- Base of a 120 g toy quadcopter; 100,000 a year. Light; survives 1.5 m/s landings. Moulds: two slides at most.
- Datum: body centre at the seam, nose -y. Rotors on a 135 mm square, one per arm; "inboard" is from a rotor's axis, "left" and "right" are as seen from the body.
- Upper shell: screws at (±9, -39.5), (±11, 42.5) and 43.5 inboard.
- Pod cap: screws 24 inboard (1.6 to the right) and 13.6 outboard.
- Drive: lowered in with its 14.4 mm gear; screws 9.3 either side of the axis, seats at z -2.65.
- Gear cup: under the arm at z -6.2; screw 16.5 inboard; two 1.5 mm pins 9.3 from the axis, 45° either side of straight outboard.
- Guard post: screw 52.5 inboard, 2.3 to the left.
- Board: underside z 2; screws (±5.5, -23.2), (±11.6, 5.8).
- Cell 25 x 52 x 10, underside z -14.5, out through the belly. Foam pad 16 x 16 above it; its connector, 11 x 4.4 x 8 high, behind it at y 33.3.
- Hatch: 1.5 mm pin at y -28.3, z -14.5, knurled to 1.7 mm at its +x end; catch at y 43.1, z -12.4.
- Switch: y 50.4. Lamp: 3 mm, 35 inboard.
- Four leads per arm. Motor's socket: 3.6 wide, 6 high, held 26.3 inboard, 3.1 to the left.

Everything mounts on this piece, yet it must weigh little, so it is one PP moulding with 0.75 mm walls. PP takes knocks without cracking. The arms are deep open troughs that become closed tubes under the upper shell and caps.

The bay is an upturned box open at the belly. Its roof carries the board's four posts, and two windows in it air the cell. Ramped plates lead the cell into place with 0.3 mm free at each end.

A 15.2 mm hole in each pod floor lets the 14.4 mm gear through, so a drive goes in complete. Shell screws sit in deep wells, and a rim on each well locates the boss above.

Two cross ribs in each arm have hooks for the leads. Windows in the floor below let the mould form the hooks' undersides without slides. That leaves the two allowed slides for the hinge holes: one 1.65 mm, and one 1.6 mm to grip the pin's knurl.

The model, in build123d:

```python
"""Lower shell."""

import functools
import math
from build123d import *

ROTOR_PITCH = 135
ARM_LENGTH = ROTOR_PITCH / math.sqrt(2)
ARM_ANGLES = (225, 315, 45, 135)
HANDS = (1, -1, 1, -1)  # 1 turns anticlockwise, seen from above
WALL, RIB, DRAFT, PLAY, CLEAR = 0.75, 0.7, 0.7, 0.1, 0.2  # the shells are thin-walled PP, light and tough
PLAN = [(0, -52.3), (6, -52.2), (10.5, -51.8), (13.5, -50.5), (15.5, -47.7), (17.5, -42.5), (20.3, -25), (21.5, 0), (20.8, 25), (19, 42), (16.5, 49), (12.5, 52.7), (7, 53.8), (0, 54)]
BELLY_Z = -16.5
BELLY = [(0, 0, 0, 0), (-8, 1.2, 3.2, 2.2), (BELLY_Z, 3.5, 10, 6.5)]
CHINE_R = 3.5
ARM = [(-84, 12.6, 9), (-70, 12, 8.8), (-53, 10.7, 8.4), (-30, 8.8, 7.4), (-20, 8.2, 6.8), (-12, 8.6, 6.3), (-4, 10.2, 6)]
ARM_FLOOR = -6.2
ARM_CHINE = 4
ARM_RIBS = (-58, -43.5)
RIB_TOP = -0.5
HORN_TOP = 1.2
HOOK_Y, HOOK_L, HOOK_MOUTH, HOOK_Z, HOOK_WINDOW, WIRE_Z = 4.2, 2.2, 1.1, -1.4, 1.6, -2.1
OUTLET_X, OUTLET_Y, OUTLET_W = (-19, -14), 4.3, 2  # the motor's cooling air leaves here
PIP_D = 1.6
PIP_H = 0.4
PIP_X = -30
POD_R = 12.2
POD_LEAN = 0.3
LUG_X = 13.6
LOW_LUG_D = 4.6
LOW_LUG_Z = -4.5
CUP_PIN_R, CUP_PIN_ANGLE, PIN_D, GEAR_HOLE_D, PINION_HOLE_D = 9.3, 45, 1.5, 15.2, 5
SHELL_SCREW = (1.7, 6, 3.2, 1.4)
SMALL_SCREW = (1.4, 4, 2.7, 1.2)
PILOT, SCREW_PLAY, SEAT, NEST = 0.8, 0.3, 1.2, 1
BOSS_D, SMALL_BOSS_D, WELL_D, SMALL_WELL_D, WELL_BOSS_D = 3.4, 3, 3.6, 2.9, 5.2
BODY_SCREWS = [(side * x, y) for x, y in ((9, -39.5), (11, 42.5)) for side in (-1, 1)]
BODY_JOINT_Z = 6
ARM_SCREW_X, CAP_SCREW_X, CAP_SCREW_Y, CUP_SCREW_X, CUP_BOSS_TOP = ARM_RIBS[1], -24, -1.6, -16.5, -1.5
ARM_SCREWS = [(ARM_SCREW_X, 0), (CAP_SCREW_X, CAP_SCREW_Y)]
MODULE = 0.3
PINION_TEETH = 11
GEAR_TEETH = 46
MOTOR_X = -(MODULE * (PINION_TEETH + GEAR_TEETH) / 2 + 0.05)
WING_Y, WING_W, WING_RISE = 9.3, 3, 2.8
POST_X = -52.5
PEG_Y = 2.3
CELL_L = 52
BAY_W, BAY_FRONT, BAY_REAR, BAY_ROOF, POCKET_ROOF = 26, -30.5, 36, -2.3, 0.9
STOP_Y, STOP_W, STOP_Z, RAMP_L, RAMP_ENDS = CELL_L / 2 + 0.3, 8, -7, 4.5, (-13, -14.5)
HATCH_WALL = 1.1
HATCH_LAP = 1
HATCH_OVERTRAVEL = 0.4
FLOOR_Z = BELLY_Z + HATCH_WALL
FOAM_W = 16
FOAM_L = 16
FOAM_R = 2
FOAM_GRIP = 0.4
FOAM_RIM = 1.4
ROOF_WINDOW_W, ROOF_WINDOWS, LEAD_WINDOW = 16, ((-18, -9.5), (9.5, 23)), (-12.5, -7.6, -29.5, -20)
HINGE_R = 2
HATCH_GAP = 0.2
HINGE_HOLES = (1.65, 1.6)
HINGE_Y, HINGE_Z = BAY_FRONT + HINGE_R + HATCH_GAP, BELLY_Z + HINGE_R
LATCH_W = 9
CATCH_Y = 43.1
CATCH_Z = -12.4
CATCH_T = 1
RECESS_W = 12
BOARD_Z = 2
BOARD_SCREWS = [(side * x, y) for x, y in ((5.5, -23.2), (11.6, 5.8)) for side in (-1, 1)]
SOCKET = (5, 6, 3.6)
MOTOR_SOCKET_AT, CRADLE_X, CRADLE_T, CRADLE_GRIP = (-23, 3.1, -0.5), -26.3, 1.2, 0.08
LAMP_X, LAMP_Z, LED_GRIP = -35, -0.8, 0.06
LED_D = 3
LED_FLANGE_H = 1
SWITCH = (8.6, 3.6, 3.7)
SWITCH_Y = 50.4
SWITCH_TRAVEL = 2
KNOB = 1.5
ARMS = [Rot(0, 0, a) * Pos(ARM_LENGTH, 0, 0) for a in ARM_ANGLES]
SLOPE = math.tan(math.radians(DRAFT))


def boss(d, tip, root, x=0, y=0):
    """A drafted pin, boss or cored hole: d across at the height tip, wider toward root."""
    way = Plane((x, y, tip), z_dir=(0, 0, root - tip))
    return Solid.make_cone(d / 2, d / 2 + SLOPE * abs(root - tip), abs(root - tip), way)


def rib(x0, x1, y0, y1, tip, root):
    """A drafted rib or pocket: x0 to x1 by y0 to y1 at the height tip, wider toward root."""
    x0, x1, y0, y1 = *sorted((x0, x1)), *sorted((y0, y1))
    rims = [Wire.make_polygon([(x0 - g, y0 - g, z), (x1 + g, y0 - g, z), (x1 + g, y1 + g, z), (x0 - g, y1 + g, z)])
            for z, g in ((tip, 0), (root, SLOPE * abs(root - tip)))]
    return Solid.make_loft(rims, ruled=True)


def oval(x0, x1, d, tip, root, round_off=0):
    """A drafted boss with round ends about x0 and x1: d wide at the height tip, where its edge may be rounded."""
    with BuildPart() as part:
        for z, width in ((tip, d), (root, d + 2 * SLOPE * abs(root - tip))):
            with BuildSketch(Plane.XY.offset(z)):
                SlotCenterPoint(((x0 + x1) / 2, 0), (x1, 0), width)
        loft(ruled=True)
        if round_off:
            fillet(part.faces().sort_by(Axis.Z)[-1 if tip > root else 0].edges(), round_off)
    return part.part


def turned(outline, corners=()):
    """A body of revolution about z from its (radius, height) outline; corners: (point's number, fillet radius)."""
    with BuildPart() as part:
        with BuildSketch(Plane.XZ) as half:
            Polygon(*outline, align=None)
            for k, radius in corners:
                fillet(half.vertices().sort_by_distance((*outline[k], 0))[0], radius)
        revolve(axis=Axis.Z)
    return part.part


def pin(d, start, end):
    """A plain cylinder from one point to another."""
    way = Vector(end) - Vector(start)
    return Solid.make_cylinder(d / 2, way.length, Plane(start, z_dir=way))


def on_arms(*shapes):
    return [arm * shape for arm in ARMS for shape in shapes]


def pilot(screw, mouth, end, x=0, y=0):
    """The cored hole that a tapping screw cuts its thread in, from the height of its mouth, with a lead-in, to that of its end."""
    depth, way = abs(end - mouth), math.copysign(1, end - mouth)
    r = screw[0] * PILOT / 2 + 0.02
    outline = [(0, -0.5), (r + 0.25, -0.5), (r + 0.25, 0), (r, 0.3), (r - SLOPE * depth, depth), (0, depth)]
    return Pos(x, y, mouth) * turned([(a, way * b) for a, b in outline])


def contour(z, side, nose, tail, wall):
    half, long = max(x for x, y in PLAN), max(y for x, y in PLAN)
    right = [(x * (1 - (side + wall) / half), y * (1 - ((nose if y < 0 else tail) + 1.1 * wall) / long), z) for x, y in PLAN]
    return Wire([Edge.make_spline(right + [(-x, y, z) for x, y, z in right[-2::-1]], tangents=[(1, 0, 0)] * 2, scale=False)])


@functools.cache
def belly(wall=0):
    with BuildPart() as part:
        add(Solid.make_loft([contour(max(z, BELLY_Z + wall), *insets, 1.12 * wall) for z, *insets in BELLY]))
        fillet(part.faces().sort_by(Axis.Z)[0].edges(), CHINE_R - wall)
    return part.part


def trough(x, w, z, chine):
    side = [(w, 0), (w - 0.15 * chine, 0.9 * z), (w - 0.35 * chine, 0.95 * z), (w - chine, z)]
    return Wire([Edge.make_bezier(*[(x, -y, h) for y, h in side]), Edge.make_line((x, chine - w, z), (x, w - chine, z)),
                 Edge.make_bezier(*[(x, y, h) for y, h in side[::-1]]), Edge.make_line((x, w, 0), (x, -w, 0))])


def lofted(sections):
    """A smooth loft whose level faces are true planes."""
    faces = Solid.make_loft(sections).faces()
    return Solid(Shell([Face(f.outer_wire()) if f.bounding_box().size.Z < 0.001 else f for f in faces])).fix()


@functools.cache
def arm_bottom(wall=0):
    return lofted([trough(x, w - 1.05 * wall, ARM_FLOOR + wall, ARM_CHINE - wall) for x, w, h in ARM])


def arm_size(x):
    """The arm's half width and height at x."""
    a, b = next(pair for pair in zip(ARM, ARM[1:]) if x <= pair[1][0])
    return [u + (v - u) * (x - a[0]) / (b[0] - a[0]) for u, v in zip(a[1:], b[1:])]


def pod_band(wall=0):
    r = POD_R - wall
    return turned([(0, 0), (r, 0), (r - POD_LEAN, ARM_FLOOR + wall), (0, ARM_FLOOR + wall)], [] if wall else [(2, 0.6)])


def knob_slot(side):
    half = (KNOB + SWITCH_TRAVEL) / 2 + 2 * CLEAR
    return rib(-half, half, SWITCH_Y + SWITCH[1] / 2, PLAN[-1][1] + 1, side * (KNOB / 2 + 2 * CLEAR), -side)


def bay(wall=0):
    """The battery's room, open to the belly, with a higher pocket behind the cell for the connector."""
    half = BAY_W / 2 - 0.15 + wall
    room = rib(-half, half, BAY_FRONT + CLEAR - wall, BAY_REAR - CLEAR + wall, POCKET_ROOF + wall, BELLY_Z - 1)
    return room - rib(-BAY_W, BAY_W, 2 * BAY_FRONT, STOP_Y + WALL + PLAY - wall, BAY_ROOF + wall, POCKET_ROOF + 2)


def cell_stop(end, roof):
    """The plate at one end of the cell, and two ramps that lead the cell onto its seat, from the roof down to the height end."""
    with BuildPart() as part:
        add([rib(x - RIB / 2, x + RIB / 2, STOP_Y + PLAY, STOP_Y + RAMP_L - PLAY, end, roof) for x in (RIB - STOP_W / 2, STOP_W / 2 - RIB)])
        with BuildSketch(Plane.YZ):
            Polygon((STOP_Y, STOP_Z + 0.5), (STOP_Y + RAMP_L - RIB, end), (STOP_Y + RAMP_L - RIB, end - 1), (0, end - 1), (0, STOP_Z + 0.5), align=None)
        extrude(amount=STOP_W, both=True, mode=Mode.SUBTRACT)
        add(rib(-STOP_W / 2, STOP_W / 2, STOP_Y, STOP_Y + RIB, STOP_Z + 0.5, BAY_ROOF + WALL / 2))
    return part.part


def foam_rim():
    """The rim on the bay's roof that the foam pad is squeezed into."""
    with BuildPart() as part:
        for wall, taper, mode in ((RIB, DRAFT, Mode.ADD), (0, -DRAFT, Mode.SUBTRACT)):
            with BuildSketch(Plane.XY.offset(BAY_ROOF + WALL / 2).reverse()):
                RectangleRounded(FOAM_W - FOAM_GRIP + 2 * wall, FOAM_L - FOAM_GRIP + 2 * wall, FOAM_R + wall)
            extrude(amount=FOAM_RIM + WALL / 2, taper=taper, mode=mode)
    return part.part


def hatch_seat(wall=0):
    """The rebate for the hatch's end, deep enough for the barb to pass its catch."""
    half = BAY_W / 2 + 0.1 + wall
    return rib(-half, half, BAY_REAR - 2, BAY_REAR + HATCH_LAP + HATCH_GAP + wall, FLOOR_Z + HATCH_OVERTRAVEL + wall, BELLY_Z - 1)


def latch_recess(wall=0):
    """The hollow in the tail, in which the latch's tab lies sunk and a finger reaches it. Its ceiling is the catch."""
    half = RECESS_W / 2 + wall
    return rib(-half, half, BAY_REAR + HATCH_LAP - wall, PLAN[-1][1], CATCH_Z - CATCH_T * (1 - wall / WALL), BELLY_Z - 1)


def screw_wells(more=0):
    """The counterbores that the shell screws sit in."""
    body = [boss(WELL_D + more, BODY_JOINT_Z - SEAT + more / 2, BELLY_Z - 1, x, y) for x, y in BODY_SCREWS]
    arms = [boss(WELL_D + more, -SEAT + more / 2, ARM_FLOOR - 1, x, y) for x, y in ARM_SCREWS]
    return body + on_arms(*arms, boss(SMALL_WELL_D + more, -SEAT + more / 2, LOW_LUG_Z - 0.5, LUG_X))


def nest():
    """The rim on a screw well, in which the upper boss is located."""
    bore = BOSS_D / 2 + CLEAR
    return turned([(bore, 0), (WELL_BOSS_D / 2, 0), (WELL_BOSS_D / 2 - 0.02, NEST), (bore + 0.3, NEST), (bore + 0.01, NEST - 0.3)])


def arm_rib(x):
    """A cross rib with two mouths, through which the leads are pressed under its hooks."""
    w = arm_size(x)[0]
    with BuildPart() as part:
        add(rib(x - RIB / 2, x + RIB / 2, -w - 1, w + 1, RIB_TOP, ARM_FLOOR))
        for side in (-1, 1):
            add(rib(x - 2, x + 2, side * (HOOK_Y + HOOK_L), side * (HOOK_Y + HOOK_L + HOOK_MOUTH), WIRE_Z - 1, NEST), mode=Mode.SUBTRACT)
    return part.part


def hook_windows():
    """The openings in an arm's floor through which the undersides of its four wire hooks are moulded."""
    return [rib(x - HOOK_WINDOW / 2, x + HOOK_WINDOW / 2, side * HOOK_Y, side * (HOOK_Y + HOOK_L), HOOK_Z, ARM_FLOOR - 1) for x in ARM_RIBS for side in (-1, 1)]


def socket_cradle():
    """A forked rib that pinches the motor's socket until the pod cap shuts it in."""
    x, y, z = MOTOR_SOCKET_AT
    half = (SOCKET[2] - CRADLE_GRIP) / 2
    with BuildPart() as part:
        add(rib(CRADLE_X - CRADLE_T / 2, CRADLE_X + CRADLE_T / 2, CAP_SCREW_Y, arm_size(x)[0] + 1, RIB_TOP, ARM_FLOOR))
        with BuildSketch(Plane.YZ.offset(CRADLE_X)), Locations((y, 0)):
            jaw = [(half, z - SOCKET[1] / 2), (half, RIB_TOP - 0.4), (half + 0.4, RIB_TOP + PLAY)]
            Polygon(*jaw, *[(-a, b) for a, b in jaw[::-1]], align=None)
        extrude(amount=CRADLE_T, both=True, mode=Mode.SUBTRACT)
    return part.part


def lamp_seat():
    """The bore that an LED is pressed into, with a lead-in."""
    r, top = (LED_D - LED_GRIP) / 2, LAMP_Z - LED_FLANGE_H
    return Pos(LAMP_X, 0) * turned([(0, ARM_FLOOR - 1), (r, ARM_FLOOR - 1), (r, top - 0.3), (r + 0.2, top), (r + 0.2, 0), (0, 0)])


def hinge_holes(reach):
    return [pin(d, (side * (BAY_W / 2 - 0.5), HINGE_Y, HINGE_Z), (side * reach, HINGE_Y, HINGE_Z)) for side, d in zip((-1, 1), HINGE_HOLES)]


def cup_pins():
    return [(CUP_PIN_R * math.cos(math.radians(CUP_PIN_ANGLE)), side * CUP_PIN_R * math.sin(math.radians(CUP_PIN_ANGLE))) for side in (-1, 1)]


floor = ARM_FLOOR + WALL
with BuildPart() as arm_room:
    add([arm_bottom(WALL), pod_band(WALL)])
    add([*map(arm_rib, ARM_RIBS), socket_cradle(), boss(LED_D + 2 * WALL, LAMP_Z - LED_FLANGE_H, ARM_FLOOR, LAMP_X)], mode=Mode.SUBTRACT)
    add([boss(WELL_BOSS_D, 0, ARM_FLOOR, x, y) for x, y in ARM_SCREWS], mode=Mode.SUBTRACT)
    add([boss(SMALL_BOSS_D, CUP_BOSS_TOP, ARM_FLOOR, CUP_SCREW_X), boss(SMALL_WELL_D + 2 * WALL, RIB_TOP, ARM_FLOOR, POST_X, PEG_Y)], mode=Mode.SUBTRACT)
    add([Rot(0, 0, turn) * oval(WING_Y, POD_R, WING_W, floor + WING_RISE, ARM_FLOOR) for turn in (-90, 90)], mode=Mode.SUBTRACT)  # the carrier's seats
with BuildPart() as arm:
    add([arm_bottom(), pod_band(), boss(LOW_LUG_D, LOW_LUG_Z, 0, LUG_X)])
with BuildPart() as room:
    add(belly(WALL))
    add(on_arms(arm_room.part))
    add([bay(WALL), hatch_seat(WALL), latch_recess(WALL)], mode=Mode.SUBTRACT)
    add([boss(WELL_BOSS_D, BODY_JOINT_Z, BELLY_Z, x, y) for x, y in BODY_SCREWS], mode=Mode.SUBTRACT)
    add([rib(side * (BAY_W / 2 + 0.5), side * 20, HINGE_Y - 1.7, HINGE_Y + 1.7, HINGE_Z + 2, BELLY_Z) for side in (-1, 1)], mode=Mode.SUBTRACT)  # hinge bearings
    back, tail, half = SWITCH_Y - SWITCH[1] / 2 - PLAY, PLAN[-1][1], SWITCH[0] / 2 + PLAY  # the switch's cradle
    add([rib(-half - RIB + PLAY, half + RIB - PLAY, back - RIB, back, RIB_TOP, BELLY_Z), rib(-RIB / 2, RIB / 2, back - RIB / 2, tail, -SWITCH[2] / 2, BELLY_Z)], mode=Mode.SUBTRACT)
    add([rib(side * half, side * (half + RIB), back - RIB / 2, tail, RIB_TOP + PLAY, BELLY_Z) for side in (-1, 1)], mode=Mode.SUBTRACT)
with BuildPart() as part:
    add(bay(WALL))
    split(bisect_by=Plane.XY.offset(RIB_TOP))  # the connector's pocket rises past the seam
    add(belly())
    add(on_arms(arm.part))
    add(room.part, mode=Mode.SUBTRACT)
    add([bay(), hatch_seat(), latch_recess()], mode=Mode.SUBTRACT)
    add(rib(-LATCH_W / 2 - 0.3, LATCH_W / 2 + 0.3, BAY_REAR + HATCH_LAP - PLAY, CATCH_Y, CATCH_Z + PLAY, BELLY_Z - 1), mode=Mode.SUBTRACT)
    add([Rot(0, 0, turn) * cell_stop(end, roof + WALL / 2) for turn, end, roof in zip((180, 0), RAMP_ENDS, (BAY_ROOF, POCKET_ROOF))])
    add(foam_rim())
    add([place * boss(PIP_D, ARM_FLOOR - PIP_H, ARM_FLOOR + WALL / 2, PIP_X) for place, hand in zip(ARMS, HANDS) if hand < 0])
    add([boss(SMALL_BOSS_D, BOARD_Z, BAY_ROOF + WALL / 2, x, y) for x, y in BOARD_SCREWS])
    add([boss(WELL_BOSS_D, BODY_JOINT_Z, 0, x, y) for x, y in BODY_SCREWS])
    add([Pos(x, y, BODY_JOINT_Z) * nest() for x, y in BODY_SCREWS] + on_arms(*[Pos(x, y) * nest() for x, y in ARM_SCREWS]))
    horns = [rib(x - RIB / 2, x + RIB / 2, side * (arm_size(x)[0] - 2.1), side * (arm_size(x)[0] - 1.2), HORN_TOP, RIB_TOP - 0.2) for x in ARM_RIBS for side in (-1, 1)]
    add(on_arms(*horns))
    add(screw_wells(), mode=Mode.SUBTRACT)
    add([boss(SHELL_SCREW[0] + SCREW_PLAY, BODY_JOINT_Z - SEAT - 1, BODY_JOINT_Z + NEST, x, y) for x, y in BODY_SCREWS], mode=Mode.SUBTRACT)
    add([pilot(SMALL_SCREW, BOARD_Z, BAY_ROOF + WALL, x, y) for x, y in BOARD_SCREWS], mode=Mode.SUBTRACT)
    holes = [boss(SHELL_SCREW[0] + SCREW_PLAY, -SEAT - 1, NEST, x, y) for x, y in ARM_SCREWS] + [boss(SMALL_SCREW[0] + SCREW_PLAY, -SEAT - 1, NEST, LUG_X)]
    holes += [boss(d, ARM_FLOOR - 1, floor + 0.5, x, y) for d, x, y in [(GEAR_HOLE_D, 0, 0), *[(PIN_D + CLEAR, x, y) for x, y in cup_pins()]]]
    holes += [boss(SMALL_WELL_D, 0, ARM_FLOOR - 1, POST_X, PEG_Y), *[pilot(SMALL_SCREW, floor + WING_RISE, ARM_FLOOR - 0.5, 0, y) for y in (-WING_Y, WING_Y)]]
    add(on_arms(*holes, pilot(SMALL_SCREW, ARM_FLOOR, CUP_BOSS_TOP - WALL, CUP_SCREW_X)), mode=Mode.SUBTRACT)
    outlets = [Pos(0, y) * oval(*OUTLET_X, OUTLET_W, ARM_FLOOR - 1, WIRE_Z) for y in (-OUTLET_Y, OUTLET_Y)]
    add(on_arms(boss(PINION_HOLE_D, ARM_FLOOR - 1, floor + 0.5, MOTOR_X), lamp_seat(), *outlets, *hook_windows()), mode=Mode.SUBTRACT)
    add(rib(*LEAD_WINDOW, BAY_ROOF - 1, 0), mode=Mode.SUBTRACT)  # the battery's socket is threaded through here
    add([rib(-ROOF_WINDOW_W / 2, ROOF_WINDOW_W / 2, *span, BAY_ROOF - 1, 0) for span in ROOF_WINDOWS], mode=Mode.SUBTRACT)  # they air the cell
    add([knob_slot(-1), *hinge_holes(20)], mode=Mode.SUBTRACT)

result = part.part
```
